An owner should see from across the garden whether the mower is running, by a small light on its top panel. Heights count from the panel's outer face at the light's axis. The panel is 2.5 mm thick there with a 6 mm hole; the cover beneath it continues to 5.3 mm down with a 6.6 mm hole. A 3 mm LED points up on the axis, its tip 1.8 mm below the face and its 3.8 mm collar starting 6 mm below. The panel's edge lies 5 mm ahead of the axis. A step 7 mm high rises 12 mm behind it, and the stop button, whose top is 16 mm up, starts 45 mm behind it. Rain must not enter by the hole, hands brush over the light, and 20,000 are needed a year.

A bare LED is a bright point seen from above only. This piece turns it into a bar that also glows sideways, so it stands proud of the panel and is moulded in opal polycarbonate, which scatters the light and survives knocks.

The head is 8 mm by 20 mm and 16 mm high, with its long side across the mower. That keeps it 1 mm inside the panel's edge and well clear of the step. Its top edges slope, so a hand slides over them.

A 5.6 mm stem drops through the 6 mm hole and centres the head, whose flat underside is bonded to the panel and shuts out rain. The stem ends 5.5 mm down, 0.5 mm above the LED's collar. A tapered bore takes the LED from below and runs 13.6 mm up into the head, which leaves 2.4 mm of opal material above it.

The head is level with the stop button, so that the light can be seen from far behind the mower. The button's front crest would stand 12.3 mm above a head 3.2 mm high and 45 mm behind it, so eyes 1.6 m above the lawn would lose the light beyond about 5 m. At 16 mm, the top 3 mm still shows from 20 m. Two pockets from below, one on each side of the stem and reaching as high as the bore, keep the walls near 2.4 mm, as polycarbonate 8 mm thick would sink and hold voids. The first mouldings must be looked at by day from 20 m, since the bore ends 15.4 mm above the LED's tip, against 2.6 mm in the low head. They must also be pushed sideways at the top, where a hand has five times the leverage that it has on the low head, while the pockets take a fifth of the bond's area.

The part in build123d (millimetres):

```python
"""Status light. z counts from the lawn, so the panel's outer face lies at z = TOP; the light's axis is the z axis, and x runs from nose to tail."""

import math
from build123d import *

CUT = Mode.SUBTRACT


def slope(degrees):
    return math.tan(math.radians(degrees))


TOP = 257


def oblong(x0, x1, y0, y1, r=0):
    return [(x0, y0, r), (x1, y0, r), (x1, y1, r), (x0, y1, r)]


def outline(corners, z=0, grow=0):
    """A wire through corners (x, y, radius), anticlockwise, moved outward by grow."""
    spots, arcs = [Vector(x, y, z) for x, y, _ in corners], []
    for k, spot in enumerate(spots):
        a, b = (spot - spots[k - 1]).normalized(), (spots[(k + 1) % len(spots)] - spot).normalized()
        turn = math.atan2(a.cross(b).Z, a.dot(b))
        out = Vector(a.Y + b.Y, -a.X - b.X).normalized()
        spot += out * (grow / math.cos(turn / 2))
        r = corners[k][2] and max(corners[k][2] + math.copysign(1, turn) * grow, 0.3)
        run = r * abs(math.tan(turn / 2))
        arcs.append((spot - a * run, spot - out * math.copysign(r / math.cos(turn / 2) - r, turn), spot + b * run))
    edges = []
    for k, arc in enumerate(arcs):
        edges.append(Edge.make_line(arcs[k - 1][2], arc[0]))
        if corners[k][2]:
            edges.append(Edge.make_three_point_arc(*arc))
    return Wire(edges)


def stack(corners, *levels):
    """A solid over an outline, through levels (z, grow)."""
    return Solid.make_loft([outline(corners, z, grow) for z, grow in levels], ruled=True)


def turned(*profile):
    """A solid about z from a closed profile of (radius, z)."""
    return Solid.revolve(Face(Wire.make_polygon([(r, 0, z) for r, z in profile])), 360, Axis.Z)


def peg(d, z0, z1, draft=1.0):
    """A boss or core pin: d across at z0, narrowing toward z1."""
    return turned((0, z0), (d / 2, z0), (d / 2 - abs(z1 - z0) * slope(draft), z1), (0, z1))


with BuildPart() as light:
    # the head is level with the stop button, so that it shows from behind
    add(stack(oblong(-4, 4, -10, 10, 3.5), (TOP, 0), (TOP + 14.4, -0.25), (TOP + 15.4, -0.9), (TOP + 16, -2.2)))
    add(peg(5.6, TOP, TOP - 5.5, 0.6))
    add(turned((0, TOP - 5.5), (2.2, TOP - 5.5), (1.8, TOP - 5), (1.5, TOP + 13.6), (0, TOP + 13.6)), mode=CUT)  # its LED enters from below
    # a pocket on each side of the stem keeps the walls near 2.4
    add([stack(oblong(-1.6, 1.6, y, y + 3.8, 1), (TOP, 0), (TOP + 13.6, -0.24)) for y in (-7.6, 3.8)], mode=CUT)

result = light.part
```
